- Each of these is one half of a hinge: it closes a cheek from outside and carries the moving tongue. The same piece serves a crawler's camera joint and its cable joint.
- Datum: the cheek's outer face, depths inward. The cheek is 4.5 mm thick with a 16.5 mm bore, and has two M2.5 threads 14 mm either side of the axis.
- The tongue's bush has an 8.08 mm bore, from 5.6 to 10.6 mm deep.
- A disc spring, 16 × 8.2 mm, sits between bush and cover. It needs a flat seat 4.5 mm deep and pushes outward with 720 N.
- A wire hose runs through the middle of the joint; keep clear of it beyond 11 mm.
- The cable joint's worst pull is 1,000 N, shared by two covers.
- Sewage, grit, knocks against pipe walls. 1,200 a year.

The bore has to let the spring in from outside, so cover, spring seat and pin become one turned piece in 316, blackened.

A 16.48 mm register fills the cheek's bore and takes the side load, so the screws don't. Its end, 4.5 mm deep, is the spring's seat. From there a 7.98 mm pin runs on to 10 mm, which leaves the hose its room. Half the pull, 500 N at 3 mm from the seat, is 1.5 N m and bends the pin to 30 MPa.

The spring's 720 N falls on two countersunk M2.5 screws, 360 N each. Tightening them presses the spring in until the cover seats, so assembly needs no press.

Outside, the round face is 24 mm across and stands 2.5 mm proud with a bevelled edge. Two milled ears, 7 mm wide and 1.8 mm thick, reach the screws. Fillets join them to the round.

CAD program (build123d, mm):

```python
"""Pivot cover. Round cover with two ears. Its pin, one half of the fold's pivot, takes the spring washer in through the cheek, and its screws draw that tight."""

from build123d import *

CLEAR = {1.6: 1.8, 2: 2.2, 2.5: 2.7, 3: 3.4, 4: 4.5, 5: 5.5, 6: 6.6}  # ISO 273 clearance holes
CHEEK_X = 14
CHEEK_BORE = 16.5
CLEVIS_X = 9.5
PIVOT_COVER = [(0, -2.5), (11.3, -2.5), (12, -1.8), (17.6, -1.8), (17.6, 0), (CHEEK_BORE / 2 - 0.01, 0), (CHEEK_BORE / 2 - 0.01, 4.2), (8.05, CHEEK_X - CLEVIS_X), (3.99, CHEEK_X - CLEVIS_X), (3.99, 9.5), (3.5, 10), (0, 10)]
EAR_AT = 14
Z = Vector(0, 0, 1)
ON_BASE = (Align.CENTER, Align.CENTER, Align.MIN)


def outline(corners, plane=Plane.XY):
    """A polygon; a third number rounds that corner."""
    with BuildSketch(plane) as sketch:
        with BuildLine():
            Polyline(*[c[:2] for c in corners], close=True)
        make_face()
        for corner in corners:
            if len(corner) == 3:
                fillet(sketch.vertices().sort_by_distance(corner[:2])[0], corner[2])
    return sketch.sketch


def turn(half_section):
    revolve(outline(half_section, Plane.XZ), Axis.Z)


def holes(mouths, way, *steps):
    """Stepped holes; a step is (diameter, depth from the mouth)."""
    for d, depth in steps:
        with Locations(*[Plane(p, z_dir=way) for p in mouths]):
            Cylinder(d / 2, depth, align=ON_BASE, mode=Mode.SUBTRACT)


def countersinks(mouths, way, d):
    with Locations(*[Plane(p, z_dir=way) for p in mouths]):
        Cone(d / 2, d / 8, 3 * d / 8, align=ON_BASE, mode=Mode.SUBTRACT)


with BuildPart() as piece:
    turn(PIVOT_COVER)
    with BuildSketch() as ears:
        Circle(12.1)
        SlotCenterToCenter(2 * EAR_AT, 7)
        fillet(ears.vertices().filter_by(lambda v: abs(v.X) < 12 and abs(v.Y) > 1), 1.6)
    extrude(amount=12, both=True, mode=Mode.INTERSECT)
    mouths = [(s * EAR_AT, 0, -2.5) for s in (1, -1)]
    holes(mouths, Z, (CLEAR[2.5], 2.5))
    countersinks(mouths, Z, 7)

result = piece.part
```
